First intermediate shaft of a small gearbox: it takes torque from a wheel fixed on it and drives the next wheel. Heights are from the housing's inner floor.

- Bronze bushes, 3 mm bore: one from -3 to 0.5, one from 13.6 to 17.1. Their flanges take the end thrust.
- Wheel fixed on this shaft: 4 mm bore, 1.8 mm wide, from 0.9 to 2.7. It must sit square.
- Driven wheel: 51 teeth, module 0.3, 20°, no profile shift, from 3.1 to 4.9, with its axis 10.2 mm away.

The shaft turns at 2,000 rpm in grease, carrying 22 mN m in normal running and 160 mN m when the output is stalled. Make 300 a year.

A 10.2 mm centre distance at module 0.3 means 68 teeth in all, so the pinion has 17. Its root is 4.35 mm across. Bored for a 3 mm shaft it would keep a wall of under 0.7 mm, so I cut the teeth on the shaft itself.

It is 42CrMo4, turned, hobbed, hardened and ground. Stalled, the teeth carry 160 / 2.55 = 63 N.

The teeth run from 2.7 to 5.3 mm, overlapping the driven wheel by 0.4 mm each side. Their rear end is the shoulder that the fixed wheel is pressed against, on a 4.02 mm seat; that keeps it square. Beyond the teeth the shaft is 3.7 mm, below the root, so the hob runs out freely. Bending there is about 50 MPa when stalled.

The 2.96 mm journals run with 0.04 mm of play, and the shoulders leave 0.1 mm of end float at each bush.

The model, in CadQuery:

```python
"""Cluster pinion. Z runs along the shaft, and the housing's inner floor is at z = 18.5, not at 0."""

from math import acos, cos, degrees, pi, radians, sin, tan
import cadquery as cq


def polar(r, angle):
    return r * cos(radians(angle)), r * sin(radians(angle))


SLIDE = 0.04  # play of a journal in its bush, off the shaft
PRESS = 0.02  # interference in metal
EDGE = 0.3  # lead-in
SEAT_EDGE = 0.08
FLOOR_Z = 18.5
COVER_REAR = 32.6
BACKLASH = 0.03
PRESSURE_ANGLE = 20
FINE_PINION = (0.3, 17, 0)
WHEEL_W = 1.8
WHEEL_GAP = 0.4
WHEEL_BORE = 4
SPINDLE_D, SPINDLE_BODY_D, SPINDLE_END, END_FLOAT = 3, 3.7, 3.5, 0.1
PINION_BUSH_FLANGE = 0.5
SPINDLE_REAR, SPINDLE_FRONT = FLOOR_Z + PINION_BUSH_FLANGE + END_FLOAT, COVER_REAR - PINION_BUSH_FLANGE - END_FLOAT
WHEEL_Z = [FLOOR_Z + PINION_BUSH_FLANGE + (k + 1) * WHEEL_GAP + k * WHEEL_W for k in range(3)]
TEETH_Z = (WHEEL_Z[0] + WHEEL_W, WHEEL_Z[2])


def tip_d(gear):
    module, teeth, shift = gear
    return module * (teeth + 2 + 2 * shift)


def pinion_shaft(gear, bore):
    """Journal, wheel seat, pinion and journal."""
    journal_r, body_r = (SPINDLE_D - SLIDE) / 2, SPINDLE_BODY_D / 2
    seat_r, tip_r = (bore + PRESS) / 2, tip_d(gear) / 2
    seat_z = WHEEL_Z[0] - 0.1
    rear, front = TEETH_Z
    start, end = SPINDLE_REAR - SPINDLE_END, SPINDLE_FRONT + SPINDLE_END
    points = [
        (0, start),
        (journal_r - EDGE, start),
        (journal_r, start + EDGE),
        (journal_r, SPINDLE_REAR),
        (body_r, SPINDLE_REAR),
        (body_r, seat_z),
        (seat_r - SEAT_EDGE, seat_z),
        (seat_r, seat_z + SEAT_EDGE),
        (seat_r, rear),
        (tip_r, rear),
        (tip_r, front),
        (body_r, front),
        (body_r, SPINDLE_FRONT),
        (journal_r, SPINDLE_FRONT),
        (journal_r, end - EDGE),
        (journal_r - EDGE, end),
        (0, end),
    ]
    return cq.Workplane("XZ").polyline(points).close().revolve(360, (0, 0, 0), (0, 1, 0))


def tooth_gap(gear, rear, front, backlash=BACKLASH):
    """The involute gap between two teeth, lying on X."""
    module, teeth, shift = gear
    pitch_r, alpha = module * teeth / 2, radians(PRESSURE_ANGLE)
    base_r, root_r, over_r = pitch_r * cos(alpha), pitch_r + (shift - 1.25) * module, pitch_r + (shift + 1.3) * module

    def flank(r, side):
        roll = acos(min(base_r / r, 1))
        half_tooth = ((pi / 2 + 2 * shift * tan(alpha)) * module - backlash) / 2 / pitch_r + tan(alpha) - alpha - tan(roll) + roll
        return polar(r, side * degrees(pi / teeth - half_tooth))

    start_r = max(base_r, root_r + 0.3 * module)
    middle_r = (start_r + over_r) / 2
    return (
        cq.Workplane("XY", origin=(0, 0, rear))
        .moveTo(*flank(start_r, 1))
        .threePointArc(flank(middle_r, 1), flank(over_r, 1))
        .lineTo(*flank(over_r, -1))
        .threePointArc(flank(middle_r, -1), flank(start_r, -1))
        .lineTo(*flank(root_r, -1))
        .lineTo(*flank(root_r, 1))
        .close()
        .extrude(front - rear)
    )


def make_gear(blank, gear, rear, front):
    teeth = gear[1]
    gap = tooth_gap(gear, rear, front).val()
    gaps = cq.Workplane("XY").polarArray(0, 180 / teeth, 360, teeth).eachpoint(lambda loc: gap.moved(loc))
    return blank.cut(gaps)


result = make_gear(pinion_shaft(FINE_PINION, WHEEL_BORE), FINE_PINION, *TEETH_Z)
```
